- Keeps a 0.42 kg fuse link from sliding out of its carrier when the cover is off and handled. One finger must release it, with 10 N or less.
- Datum: the axis of a 2.9 screw and the flat seat, 6.3 across, that it holds the catch against.
- The fuse's grip lug has its near face 36.5 from the screw. Its head is 20 wide and lies 3.5 to 13.5 away from the seat's plane.
- To come out, the lug slides up to 12 toward the screw.
- Two plastic pads, 6.4 over both, stand above the lug's path, from 29.5 to 36.5.
- Room between the carrier's rails: 22 wide.
- A flange crosses that room, 7.5 to 10 from the screw. The catch passes it in a notch 16.4 wide, whose roof lies 0.5 above the seat's plane.
- The pull of switching goes through the carrier, not through this part.
- 90,000 a year.

A single leaf can be both lock and spring. It is stamped from hard stainless 301 strip, 0.4 mm thick and 16 mm wide, and held by one screw through a 3.2 mm hole.

From its root the leaf runs straight, then dips 16° until it lies low enough to stand behind the lug's head. There its nose turns up through 100° and presents a nearly upright face, overlapping the head by about 3 mm. The lug pushes along the leaf, which is stiff in that direction, while a finger bends it easily.

The sloping straight is 21.7 mm long. With 22.3 mm the nose is too long: at the lug's top edge its face stands 36.7 from the screw, 0.2 inside the lug, so it catches on that edge and overlaps the head by less than 2 mm. With 21.7 mm the face stands 36.1 from the screw; the nose drops in with about 0.4 mm to spare, and overlaps by 3 mm.

I estimate 8 N to release it. At the nose, 33 mm from the seat, that gives about 620 MPa, which hard 301 takes.

A 7.4 mm fork in the nose straddles the pads. The bends have an inner radius of 2.4 mm, six thicknesses, so the hard strip does not crack.

The part in FreeCAD (millimetres):

```python
"""Fuse catch. A leaf whose forked nose drops behind the upper grip lug and locks it; a finger presses it back with 8 N. It runs along x from its root's edge at x = 0; the screw's axis is at x = 6, the seat's plane is z = 0, and the lug lies below it."""

import math

import FreeCAD as App
import Part
from FreeCAD import Vector

LEAF_T = 0.4
LEAF_W = 16
LEAF_Y = 81
LEAF_SCREW = 75
LEAF_HOLE = 3.2
LEAF_R, LEAF_ROOT, LEAF_DIP, LEAF_RISE = 6.5 * LEAF_T, 17, 16, 84
LEAF_RUNS = [(LEAF_ROOT, -LEAF_DIP), (21.7, LEAF_DIP + LEAF_RISE), (2.5, 0)]  # its nose drops in 0.4 short of the lug
LEAF_FORK_AT, LEAF_FORK_W = 34, 7.4
FAR = 200  # beyond the product


def span(middle, width):
    return middle - width / 2, middle + width / 2


def box(xs, ys, zs):
    return Part.makeBox(xs[1] - xs[0], ys[1] - ys[0], zs[1] - zs[0], Vector(xs[0], ys[0], zs[0]))


def direction(angle):
    """The unit vector in the XZ plane at an angle from x towards z."""
    return Vector(math.cos(math.radians(angle)), 0, math.sin(math.radians(angle)))


def bent(start, runs, radius, offset):
    """The edges of a line that sets off along x, offset to the left of a strip's middle line."""
    at, heading = start + direction(90) * offset, 0
    edges = []
    for straight, turn in runs:
        end = at + direction(heading) * straight
        edges.append(Part.LineSegment(at, end).toShape())
        at = end
        if turn:
            side = math.copysign(1, turn)
            arm = side * radius - offset
            centre = at + direction(heading + 90) * arm
            middle = centre - direction(heading + turn / 2 + 90) * arm
            end = centre - direction(heading + turn + 90) * arm
            edges.append(Part.Arc(at, middle, end).toShape())
            at = end
            heading += turn
    return edges, start + direction(90) * offset, at


def strip(start, runs, radius, thickness):
    """The section of a bent strip."""
    upper, upper_start, upper_end = bent(start, runs, radius, thickness / 2)
    lower, lower_start, lower_end = bent(start, runs, radius, -thickness / 2)
    nose = Part.LineSegment(upper_end, lower_end).toShape()
    root = Part.LineSegment(lower_start, upper_start).toShape()
    return Part.Face(Part.Wire(upper + [nose] + lower[::-1] + [root]))


section = strip(Vector(0, 0, -LEAF_T / 2), LEAF_RUNS, LEAF_R, LEAF_T)
section.translate(Vector(0, -LEAF_W / 2, 0))
catch = section.extrude(Vector(0, LEAF_W, 0))
catch = catch.cut(box((LEAF_FORK_AT, FAR), span(0, LEAF_FORK_W), (-FAR, 0)))  # the fork passes the cradle's pads
catch = catch.cut(Part.makeCylinder(LEAF_HOLE / 2, LEAF_T, Vector(LEAF_Y - LEAF_SCREW, 0, -LEAF_T)))

result = catch
Part.show(result)
```
